A robot's elbow drive is a drum that lies across the end of the upper arm. One piece is needed to hold its driven end and to stop the forearm at both ends of its swing. Measure from the elbow axis at the drum's end face, with y outward and z away from the shoulder.

- Drum Ø57: six M2.5 threads on Ø50.5, every 60° from −z; Ø2.5 pins, 2.5 proud, at 15 and 165° from −z toward −x. A Ø38 flange turns in the middle.
- Carrier block, face at y = 0, 28 wide, z −67 to −39: M3 threads at x ±9, z −62 and −44; Ø3 pins, 2.8 proud, at x ±9, z −53.
- A cover's M2.5 screw passes at x = 0, z = −58.
- Forearm fork: round end of 19 radius and leg 26 wide, y 3.5 to 7.5; from 31 out it is 30 wide and reaches in to y = −1. It swings from −60 to 125° from straight, plus being toward +x, and must stop within 2° more.
- Peak torque 24 N m; top speed 225°/s, with 3 kg at the tool, 319 from the elbow axis; 1,000 a year, indoors.

With the fork running 3.5 mm off the drum, 3 mm of 6061-T6 leaves a 0.5 mm gap. The outline follows its neighbours: a round end of 28.5 mm radius on the drum and a leg 28 mm wide on the carrier. Taking all 24 N m by itself, the leg would see 24,000/(3 x 28²/6) = 61 MPa, or about 100 across its screw holes.

The stops are two lugs, 4 mm high, between radii of 22.5 and 28 mm. Each overlaps the fork's leg by 3.5 mm and meets it 1° past the limit. At a lever of 21.6 mm the force is 1,110 N, over about 22 mm², so 50 MPa. That is the drive's push alone. Should control fail at 225°/s, the 3 kg at the tool bring 2.4 J as well. Stopped in the 1° that is left, 0.38 mm at the lugs, they add 6,200 N on average. A spring's force peaks at twice its average, so with the drive's push lugs and fork would see 14,700 N and 670 MPa, far above the 276 MPa at which 6061-T6 yields. Less the drive's own 24 N m, which the drum takes back, the leg would have to pass on 290 N m, twelve times the sum above, and would bend even if the drum's other end took half. How far the arm really gives is unknown, so the stops are not proven for a run-in at full speed, and the 225°/s asked for is not yet met. Until trial run-ins with the full load, worked up to 225°/s, leave lugs and fork unmarked and the leg straight, the drive's own driver must hold it to 60°/s, whatever the arm's controller asks. There the same sum gives 3,100 N and 140 MPa at the lugs, and 43 N m in the leg, or 180 MPa across its screw holes. Separate stop pins would need more holes in a ring that is already full of screws.

Every hole goes right through, the pin holes too. The plate can therefore be milled down round its lugs, drilled, countersunk and cut out in one set-up. A Ø39 hole clears the turning flange.

CAD program (CadQuery, mm):

```python
"""Elbow drive plate. The origin is on the shoulder axis, in the arm's middle plane: the brief's datum lies at (0, 27, 310), with the axes the same way."""

import math
import cadquery as cq

UPPER_ARM = 310
J4_RANGE = (-60, 125)
OVERTRAVEL = 2  # degrees at most from the controller's limit to the stop
CLEARANCE = {2.5: 2.9, 3: 3.4}
DOWEL_PLAY = 0.06  # in the piece that slips over a pair of dowels
MOUNT_DOWEL_ANGLES = (15, 165)
J4_STOP = (22.5, 28, 46)
LUG_HEIGHT = 4
ELBOW_PLATE_T, CARRIER_HALF, CARRIER_Z, CARRIER_SCREWS_AT = 3, 14, (243, 271), (9, (248, 266))
ELBOW_FORK_NECK = 13
NECK_SHELL_SCREW_Z = 252

# The medium actuator
MEDIUM_D = 57
MEDIUM_LENGTH = 54
MEDIUM_CIRCLE = 50.5
MEDIUM_FLANGE_D = 38

ELBOW_PLATE_OUT = MEDIUM_LENGTH / 2 + ELBOW_PLATE_T
J4_OUT = cq.Plane(origin=(0, ELBOW_PLATE_OUT, UPPER_ARM), xDir=(0, 0, -1), normal=(0, 1, 0))


def polar(r, angle):
    return r * math.cos(math.radians(angle)), r * math.sin(math.radians(angle))


def sink(m):
    """The diameter of a 90 degree countersink."""
    return round(2.24 * m + 0.05, 1)


def flank():
    """The plate's outer face, with x across and z up; it extrudes toward -y."""
    return cq.Workplane("XZ", origin=(0, ELBOW_PLATE_OUT, UPPER_ARM))


def keyhole(r, half, length, blend, corner):
    """A round end about the elbow axis, on a leg that runs down by length."""
    neck = UPPER_ARM - math.sqrt(r**2 - half**2)
    return (
        flank()
        .circle(r)
        .extrude(ELBOW_PLATE_T)
        .moveTo(0, -length / 2)
        .rect(2 * half, length)
        .extrude(ELBOW_PLATE_T)
        .edges("|Y")
        .edges(cq.selectors.BoxSelector((-half - 1, 0, neck - 1), (half + 1, ELBOW_PLATE_OUT, neck + 1)))
        .fillet(blend)
        .edges("|Y and <Z")
        .fillet(corner)
    )


def stop_lugs(stop, half, travel):
    """Seen along y: a lug beside the fork's leg at each end of its travel."""
    inner, outer, reach = stop
    wedges = cq.Workplane("XZ")
    for end, way in zip(travel, (-1, 1)):
        corners = [(way * half, half / math.tan(math.radians(reach))), (way * half, 2 * outer), polar(2 * outer, 90 - way * reach)]
        wedge = flank().polyline(corners).close().extrude(-LUG_HEIGHT)
        wedges = wedges.add(wedge.rotate((0, 0, UPPER_ARM), (0, -1, UPPER_ARM), -end - way * OVERTRAVEL / 2))
    ring = flank().circle(outer).circle(inner).extrude(-LUG_HEIGHT)
    first, second = wedges.vals()
    return ring.intersect(cq.Workplane(obj=first)), ring.intersect(cq.Workplane(obj=second))


plate = keyhole(MEDIUM_D / 2, CARRIER_HALF, UPPER_ARM - CARRIER_Z[0], 3.2, 1)
for lug in stop_lugs(J4_STOP, ELBOW_FORK_NECK, J4_RANGE):
    plate = plate.union(lug)

carrier_x, carrier_heights = CARRIER_SCREWS_AT
carrier_screws = [(UPPER_ARM - z, x) for x in (-carrier_x, carrier_x) for z in carrier_heights]
carrier_dowels = [(UPPER_ARM - sum(carrier_heights) / 2, x) for x in (-carrier_x, carrier_x)]

plate = (
    plate.copyWorkplane(cq.Workplane(J4_OUT))
    .pushPoints([(0, 0)])
    .hole(MEDIUM_FLANGE_D + 1)
    .polarArray(MEDIUM_CIRCLE / 2, 0, 360, 6)
    .cskHole(CLEARANCE[2.5], sink(2.5), 90)
    .pushPoints(carrier_screws)
    .cskHole(CLEARANCE[3], sink(3), 90)
    .pushPoints([(UPPER_ARM - NECK_SHELL_SCREW_Z, 0)])
    .hole(CLEARANCE[2.5])
    .pushPoints(carrier_dowels)
    .hole(3 + DOWEL_PLAY)
    .pushPoints([polar(MEDIUM_CIRCLE / 2, a) for a in MOUNT_DOWEL_ANGLES])
    .hole(2.5 + DOWEL_PLAY)
)

result = plate
```
